- Hangs under a chamber flange and holds a rotating shaft's bearings and magnetic-fluid seal. Vacuum above the seal, air outside.
- Datum: top face against the flange, and the axis.
- Flange: spigot 68 across, 2 deep; six vented M5 screws on an 88 circle, the first at 0 degrees, reaching 8.5 in; O-ring 96 × 2.5.
- Stack below the spigot, all 68 across: bearing 12, seal 61 with 0.5 play, bearing 12, wave spring (55.5 to 67 across) in 2 of height, pushing down with 250 N.
- A drum hub 58 across turns just inside the lower end.
- A drive plate 7.94 thick slides in sideways on an 88.4 wide fork that opens toward 90 degrees, its underside at -80. It has M5 threads at radius 53, at 15, 165, 245 and 335 degrees.
- At -92: an optical switch at radius 48, 90 degrees, with holes 9.5 to either side along the radius; two 6 mm stop pins at radius 56, at 70.2 and 109.8 degrees, each taking 330 N.
- 300 a year.

One straight bore must line up both bearings and the seal, so the body is turned from 6061 and the 68 bore finished to H7 in one setting. It ends at -89.5 on a lip 2.5 thick, which carries the wave spring. The lip's 62 bore clears the hub by 2 all round.

The neck is 108 across and 16 thick. The M5 threads lie inside the O-ring, on the vacuum side, so they must be blind: drilled 11.6 deep, they leave 4.4 below. The ring's groove is 1.9 deep and squeezes the cord by 0.6.

The waist is 88 across, which fits the fork and leaves a 10 wall. The foot, 124 by 12, gives the drive plate its seat. Four screws go up through it, their heads sunk 5.5.

The foot also holds the stop pins, pressed in 5.98 holes 9 deep. The switch hangs on a 3 mm dowel and a bolt through the foot.

CAD program (FreeCAD, mm):

```python
"""Seal housing."""

import math
import FreeCAD as App
import Part
from FreeCAD import Vector


def polar(r, angle, centre=(0, 0)):
    return (centre[0] + r * math.cos(math.radians(angle)), centre[1] + r * math.sin(math.radians(angle)))


def circle_of(r, count, start=0):
    return [polar(r, start + k * 360 / count) for k in range(count)]


SWING = 150                             # rotation to either side
OVERRUN = 2                             # from the end of a range to its buffer
PRESS = 0.02
LEAD = 0.5                              # lead-in chamfers
PITCH = {2.5: 0.45, 3: 0.5, 4: 0.7, 5: 0.8, 6: 1}
CLEAR = {2.5: 2.9, 3: 3.4, 4: 4.5, 5: 5.5, 6: 6.6}
COUNTERBORE = {3: 6, 4: 8, 5: 10, 6: 12.7}
B6909 = (45, 68, 12)
FLANGE_T = 28
SPIGOT = 2
HOUSING_H, WAIST_D = 92, 88
NECK_D, NECK_T, FOOT_D, FOOT_T = 108, 16, 124, 12
HOUSING_SCREWS = circle_of(44, 6)
HOUSING_RING, HOUSING_GROOVE = (96, 2.5), (3.3, 1.9)
PLATE_SCREWS, PLATE_SINK = [polar(53, a) for a in (15, 165, 245, 335)], 5.5
WAVE_T = 2
OUTER_POLE = dict(d=B6909[1], land=53, length=26.5, rim=62, ring=(64, 2.5), groove=3.15)
OUTER_MAGNET = (56, 67.8, 8)
STACK_PLAY = 0.5                        # under the seal, so that the wave spring alone preloads both bearings
Z_OUTER_TOP = -FLANGE_T - SPIGOT
Z_OUTER_MAGNET = Z_OUTER_TOP - B6909[2] - OUTER_POLE["length"]
Z_OUTER_END = Z_OUTER_MAGNET - OUTER_MAGNET[2] - OUTER_POLE["length"] - STACK_PLAY - B6909[2]
ROTATION_DRUM = dict(d=139, h=27, web=11.5, bore=45, hub=58, top=-135, flag=48, home=180, stop=56, pin=145, anchor=54, turns=9, middle=-13)
SWITCH_EARS = 9.5
SWITCH_BEARING = 90
STOP_D = 6
STOP_L = 20
STOP_OUT = 12
BUFFER_D = 10


def stop_pins(drum, middle, half_range):
    """The two fixed pins whose buffers the drum's pin meets just past its range."""
    touch = 2 * math.degrees(math.asin((STOP_D + BUFFER_D) / 4 / drum["stop"]))
    return [polar(drum["stop"], middle + side * (half_range + OVERRUN + touch)) for side in (-1, 1)]


ROTATION_STOPS = stop_pins(ROTATION_DRUM, SWITCH_BEARING + 180, SWING)
SWITCH_DOWEL, SWITCH_BOLT = (polar(ROTATION_DRUM["flag"] + side * SWITCH_EARS, SWITCH_BEARING) for side in (-1, 1))


def above(points, z, tool):
    return [tool.translated(Vector(x, y, z)) for x, y in points]


def below(points, z, tool):
    return above(points, z, tool.rotated(Vector(0, 0, 0), Vector(1, 0, 0), 180))


def hole(d, depth, lead=0):
    tool = Part.makeCylinder(d / 2, depth, Vector(0, 0, -depth))
    if lead:
        tool = tool.fuse(Part.makeCone(d / 2, d / 2 + lead, lead, Vector(0, 0, -lead)))
    return tool


def tapped(m, depth):
    """A blind thread, drilled two pitches deeper."""
    return hole(m, depth).fuse(hole(m - PITCH[m], depth + 2 * PITCH[m]))


def turned(*corners):
    """A body of revolution about z. Each corner is a diameter, a height and, if it has one, its chamfer."""
    places = [Vector(c[0] / 2, 0, c[1]) for c in corners]
    points = []
    for i, c in enumerate(corners):
        p = places[i]
        if len(c) == 3:
            for q in (places[i - 1], places[(i + 1) % len(places)]):
                points.append(p + (q - p).normalize() * c[2])
        else:
            points.append(p)
    section = Part.Face(Part.makePolygon(points + points[:1]))
    return section.revolve(Vector(0, 0, 0), Vector(0, 0, 1), 360)


def ring(bore, d, z0, z1):
    base = Vector(0, 0, z0)
    return Part.makeCylinder(d / 2, z1 - z0, base).cut(Part.makeCylinder(bore / 2, z1 - z0, base))


lip = Z_OUTER_END - WAVE_T + FLANGE_T
housing = turned((B6909[1], 0, 1), (NECK_D, 0, LEAD), (NECK_D, -NECK_T), (WAIST_D, -NECK_T), (WAIST_D, FOOT_T - HOUSING_H), (FOOT_D, FOOT_T - HOUSING_H),
                 (FOOT_D, -HOUSING_H, LEAD), (OUTER_POLE["rim"], -HOUSING_H, LEAD), (OUTER_POLE["rim"], lip), (B6909[1], lip))
housing = housing.cut(ring(HOUSING_RING[0], HOUSING_RING[0] + 2 * HOUSING_GROOVE[0], -HOUSING_GROOVE[1], 0))

holes = above(HOUSING_SCREWS, 0, tapped(5, 10))
holes += below(PLATE_SCREWS, -HOUSING_H, hole(CLEAR[5], FOOT_T).fuse(hole(COUNTERBORE[5], PLATE_SINK)))
holes += below(ROTATION_STOPS, -HOUSING_H, hole(STOP_D - PRESS, STOP_L - STOP_OUT + 1, 0.3))
holes += below([SWITCH_DOWEL], -HOUSING_H, hole(3 - PRESS, 8.5, 0.3))
holes += below([SWITCH_BOLT], -HOUSING_H, hole(CLEAR[3], FOOT_T))
for tool in holes:
    housing = housing.cut(tool)

result = housing.removeSplitter()
Part.show(result)
```
